A milling spindle must be carried across the end of a robot's round tool spacer, its axis parallel to the spacer's end face.

From the centre of that face:

- Spacer end: 180 mm across, 80 mm spigot 5 mm long, four M12 threads, 24 mm deep, on 146 mm at 0°, 90°, 180° and 270°, and a 12 mm pin at 45° on the same circle, 15 mm proud.
- Spindle: axis along y, 170 to 180 mm from the face and 70 mm above its own foot. The foot is 176 mm (x) × 134 mm (y), 12 mm thick, centred at y = -15.
- Foot holes: four for M10 at x = ±76, y = 40 and -70; two 8 mm pins at x = ±76, y = -35, standing 13 mm deep.
- The 19 mm cable needs an M6 clip screw on the +y side.
- In a crash, 1,000 N m about the spacer's axis.
- Light, since it hangs at the robot's far end. 400 a year.

The spindle's axis sits 70 mm above its foot, so a block 105 mm high puts it 175 mm from the spacer. The plan of 176 × 180 mm follows the foot's width and the spacer's head.

The foot covers most of the M12 screws, so they go in first, with their heads sunk 45 mm. They clamp 60 mm of metal, and four at 35 kN hold 4 × 35 × 0.15 × 73 mm = 1,530 N m by friction, above the 1,000 of a crash. The four M10 hold about 1,400 N m.

Between the screws the metal does little. A pocket 104 mm square and 60 mm deep takes out 1.6 kg and leaves a 45 mm floor; the block weighs about 7 kg. At least 11 mm stays between pocket and counterbores.

I mill it from a sawn block of 6061-T6. A 6 mm recess takes the spigot, and reamed holes take the pins. The clip's thread is in the +y side.

The part in CadQuery (millimetres):

```python
"""Spindle block."""

import math
import cadquery as cq

LEAD_IN = 0.6  # chamfer of bores, spigots and shaft ends
METRIC = {6: (1, 5), 10: (1.5, 8.5)}  # pitch, core
BLOCK = (176, 180, 105)
SPINDLE_CABLE = 19
CLIP_GRIP = 2.2


def top(z, x=0, y=0):
    return cq.Plane((x, y, z), (1, 0, 0), (0, 0, 1))


def under(z, x=0, y=0):
    return cq.Plane((x, y, z), (1, 0, 0), (0, 0, -1))


def left(y, x=0, z=0):
    return cq.Plane((x, y, z), (-1, 0, 0), (0, 1, 0))


def polar(r, angle):
    return r * math.cos(math.radians(angle)), r * math.sin(math.radians(angle))


def corners(w, h, x=0, y=0):
    return [(x + i * w / 2, y + j * h / 2) for i, j in ((1, -1), (1, 1), (-1, 1), (-1, -1))]


def holes(on, at, d, depth, thread=()):
    """Drilled holes of full diameter down to depth; thread is size, depth."""
    r = d / 2
    wall = [(r, -thread[1]), (thread[0] / 2, -thread[1]), (thread[0] / 2, 0.2)] if thread else [(r, 0.2)]
    hole = (
        cq.Workplane("XZ")
        .polyline([(0, -depth - 0.6 * r), (r, -depth), *wall, (0, 0.2)])
        .close()
        .revolve(360, (0, 0), (0, 1))
        .val()
    )
    return cq.Workplane(on).pushPoints(at).eachpoint(lambda loc: hole.moved(loc), True)


def tapped(on, at, m, engaged):
    pitch, core = METRIC[m]
    depth = math.ceil(engaged + 2 * pitch)
    return holes(on, at, core, math.ceil(depth + 2 * pitch), (m, depth))


def clip_reach(d):
    return d / 2 + 9


def dowel_holes(on, at):
    """For a 12 mm pin that stands 15 mm proud of the neighbour."""
    return holes(on, at, 12, 16)


BLOCK_SPIGOT, BLOCK_DOWEL, SPINDLE_DOWELS = 80, polar(73, 45), corners(152, 0, 0, -35)[1:3]

# Block with the spigot's seat in its underside
block = (
    cq.Workplane("XY")
    .box(*BLOCK, centered=(True, True, False))
    .cut(cq.Workplane("XY").circle(BLOCK_SPIGOT / 2).extrude(6))
    .faces("<Z")
    .edges("%CIRCLE")
    .chamfer(LEAD_IN)
)

# Pocket in the top
pocket = (
    cq.Workplane(top(BLOCK[2] - 60))
    .rect(104, 104)
    .extrude(60)
    .edges("|Z")
    .fillet(30)
)
block = block.cut(pocket)

# M12 block bolts, whose heads bear 60 mm above the underside
block = (
    block.copyWorkplane(cq.Workplane(top(BLOCK[2])))
    .polarArray(146 / 2, 0, 360, 4)
    .cboreHole(13.5, 20, BLOCK[2] - 60)
)

# Dowels, spindle bolts and the cable clip's screw
block = (
    block.cut(dowel_holes(under(0, *BLOCK_DOWEL), [(0, 0)]))
    .cut(holes(top(BLOCK[2]), SPINDLE_DOWELS, 8, 14))
    .cut(tapped(top(BLOCK[2]), corners(152, 110, 0, -15), 10, 30 - 12))
    .cut(tapped(left(BLOCK[1] / 2, 0, 25), [(clip_reach(SPINDLE_CABLE), 0)], 6, 12 - CLIP_GRIP))
)

result = block
```
